Please design the arm that carries one motor of a small racing quadcopter. We need 4,000 a year, and one shape must serve left and right corners.

Datum: frame centre, x along the arm.
- The root is clamped between two flat plates out to about x = 29 mm, by M3 screws at (5.3, 0.46) and (24, 0). A key for an M2 screw passes at (14.14, 0.3).
- The upper plate has a channel 0.5 mm deep, 4.55 mm to each side at its floor, opening at 45°.
- Neighbouring arms begin at lines through the centre at +46.2° and -43.8°. A conical stop stands there in the channel, 1.56 mm in radius at the channel's floor and 1.06 mm at its mouth.
- Motor axis at (73.5, 0): M2 holes on a 12 mm circle, turned as you like; bell 19 mm across; shaft clip 5 mm across.

The motor pulls 4 N along its axis. Crashes are frequent. Mass limit 4.5 g. The shop routes stock sheet and has no carbon fibre.

One shape for both hands means a flat piece that works either way up, so both faces get the same 0.5 mm chamfer. That chamfer also fits the channel's flanks, with 0.05 mm of play on a 10 mm shank.

It is routed from 3.5 mm phenolic laminate and turned once. The worst section is the outer screw hole: 4 N × 49.5 mm over about 13 mm³ is 15 MPa, against about 130 MPa. It breaks at about 34 N, so hard crashes will cost arms. Mass is about 3.8 g.

The root is mitred to its quadrant, and its tip is rounded to meet the stop. Its screw holes are 3.1 mm, close on M3, so the screws share a side blow.

The motor pad has three of the four M2 holes. The fourth would break through the shank's edge. The long lobe reaches 12.1 mm from the axis, 2.6 mm past the bell, and takes knocks on that side. A 5.5 mm hole clears the clip.

The part in CadQuery (millimetres):

```python
"""Arm. One shape for all four corners: it is chamfered on both faces and turned over."""

import math
import cadquery as cq

ARM_T = 3.5
ARM_CHAMFER = 0.5
LEAD_IN = 0.3  # at the mouths of the M3 screw holes
ARM_ANGLE = 43.8  # from the long axis
ARM_W = 10
MOTOR_R = 73.5  # half the motor diagonal
OUTER_SCREW_R = 24
INNER_SCREW = (3.5, 4)
STACK_PITCH = 20  # 20 x 20 M2 flight stack
ROOT_PLAY = 0.05  # from each mitre to the centre line, and from each root to the flanks and the stop of its seat
M2_CLEAR = 2.2
ROOT_HOLE = 3.1  # close on the M3 screws, so that screws, mitres and seat take a blow together
MOTOR_CIRCLE = 12  # 1306 to 1407 motor foot: M2 on a 12 mm circle
MOTOR_RELIEF = 5.5  # clears the motor's shaft end and clip
PAD_ANGLE = -46  # to the shank
LONG_LOBE, LONG_LOBE_W, LONG_LOBE_R = 12.1, 6.4, 2.8
SHORT_LOBE, SHORT_LOBE_W, SHORT_LOBE_R = 9.5, 5.8, 1.5
PAD_WAIST = 0.2  # the short lobe narrows so much a side toward its root
PAD_COVE, SHOULDER_DIP = 3.6, 2.6
SHOULDER = [(-9.5, 3, 0.8), (-11.6, -1, 12)]
SHOULDER_FOOT, LOBE_FOOT = (60.1, ARM_W / 2, 5), (73.2, -ARM_W / 2, 9)  # where the shank turns into the pad
ROOT_R, ROOT_TIP_R = 1, 2.5


def turned(points, angle, origin=(0, 0)):
    """Points or corners, turned by angle and set at origin."""
    c, s = math.cos(math.radians(angle)), math.sin(math.radians(angle))
    return [(origin[0] + x * c - y * s, origin[1] + x * s + y * c, *rest) for x, y, *rest in points]


def outline(corners):
    """A closed wire of straight edges through corners (x, y, radius), each rounded by its radius."""
    points, arcs = [cq.Vector(x, y) for x, y, _ in corners], []
    for before, here, after, (*_, radius) in zip(points[-1:] + points, points, points[1:] + points[:1], corners):
        back, on = (before - here).normalized(), (after - here).normalized()
        half = math.acos(back.dot(on)) / 2
        leg, crown = radius / math.tan(half), radius / math.sin(half) - radius
        arcs.append((here + back * leg, here + (back + on).normalized() * crown, here + on * leg))
    end = arcs[0][0]
    wire = cq.Workplane("XY").moveTo(end.x, end.y)
    for start, middle, following in arcs:
        if (start - end).Length > 1e-6:
            wire = wire.lineTo(start.x, start.y)
        wire = wire.threePointArc((middle.x, middle.y), (following.x, following.y))
        end = following
    return wire.close()


OUTER_SCREW = turned([(OUTER_SCREW_R, 0)], ARM_ANGLE)[0]
STACK_SCREW = (STACK_PITCH / 2, STACK_PITCH / 2)
MOTOR_AT = (MOTOR_R, 0)
MOTOR_HOLES = turned([(MOTOR_CIRCLE / 2, 0), (0, MOTOR_CIRCLE / 2), (-MOTOR_CIRCLE / 2, 0)], PAD_ANGLE, MOTOR_AT)
ROOT_HOLES = turned([INNER_SCREW, OUTER_SCREW], -ARM_ANGLE)
ARM_KEY_HOLE = turned([STACK_SCREW], -ARM_ANGLE)  # lets a key through to the stack screw


def arm_edge(x, offset):
    """The point at x on a line that runs offset to the left of the front left arm's centre line."""
    a = math.radians(ARM_ANGLE)
    return x, x * math.tan(a) + offset / math.cos(a)


def arm_outline():
    # Mitred root: the four roots meet in the middle, and stop an arm that a blow shifts
    heel = (ROOT_PLAY - arm_edge(0, -ARM_W / 2)[1]) / math.tan(math.radians(ARM_ANGLE))
    root = [(*arm_edge(ROOT_PLAY, ARM_W / 2), ROOT_R), (ROOT_PLAY, ROOT_PLAY, ROOT_TIP_R), (heel, ROOT_PLAY, ROOT_R)]
    long, short = LONG_LOBE_W / 2, SHORT_LOBE_W / 2
    pad = [(LONG_LOBE, -long, LONG_LOBE_R), (LONG_LOBE, long, LONG_LOBE_R), (short - PAD_WAIST, long, PAD_COVE),
           (short, SHORT_LOBE, SHORT_LOBE_R), (-short, SHORT_LOBE, SHORT_LOBE_R), (PAD_WAIST - short, SHOULDER_DIP, PAD_COVE), *SHOULDER]
    return outline([*turned(root, -ARM_ANGLE), LOBE_FOOT, *turned(pad, PAD_ANGLE, MOTOR_AT), SHOULDER_FOOT])


arm = arm_outline().extrude(ARM_T).faces("|Z").edges().chamfer(ARM_CHAMFER)
arm = (
    arm.faces(">Z").workplane(origin=(0, 0, 0))
    .pushPoints([MOTOR_AT]).hole(MOTOR_RELIEF)
    .pushPoints([*MOTOR_HOLES, *ARM_KEY_HOLE]).hole(M2_CLEAR)
    .pushPoints(ROOT_HOLES).hole(ROOT_HOLE)
)
arm = arm.edges("%CIRCLE").filter(lambda e: abs(e.radius() - ROOT_HOLE / 2) < 1e-6).chamfer(LEAD_IN)

result = arm
```
